A wall-hung control box on a mist collector needs its top and bottom closed. Seen from the door, with the back's outer face and the middle of the width as datum, the folded shell is 450 mm wide outside. Its sheet is 2 thick with 2 mm inside radii at the back corners. The front frame's rear face lies at 297. One M25 entry passes through each end, 130 to the right and 130 out from the back: a conduit hub sealed by an O-ring above, a cable gland below. They take the pull of a cable or conduit. Oil mist settles on the box. Two per box come to 160 a year.

Top and bottom have the entry in the same place, so one flat plate serves both. It is laser cut from 2 mm S235, like the shell to which it is welded.

At 446 x 295 mm it fits between the shell's sides, and from the inside of the back to the front frame. Its two rear corners are rounded to 2 mm, to sit in the shell's folds without a gap.

The entry hole is 25.5 mm, which lets an M25 thread through with half a millimetre to spare. The sheet is left flat all round it, because the O-ring outside and the locknut inside both need an even face. The plate is painted with the box, but the locknut's seat stays bare to earth the fitting.

The part in CadQuery (millimetres):

```python
"""Box end: x runs to the right as seen from the door, y out from the back's outer face, and z down."""

import cadquery as cq

SHEET = 3
LIGHT = 2
ENTRY = 25
BOX_W = 450
BOX_D = 300
ENTRY_Z = 130
ENTRY_ASIDE = 130  # from the middle of the width to the entry

result = (
    cq.Workplane("XY", origin=(0, LIGHT, 0))
    .box(BOX_W - 2 * LIGHT, BOX_D - SHEET - LIGHT, LIGHT, centered=(True, False, False))
    .edges("|Z and <Y")
    .fillet(LIGHT)
    .cut(cq.Workplane("XY").center(ENTRY_ASIDE, ENTRY_Z).circle((ENTRY + 0.5) / 2).extrude(LIGHT))
)
```
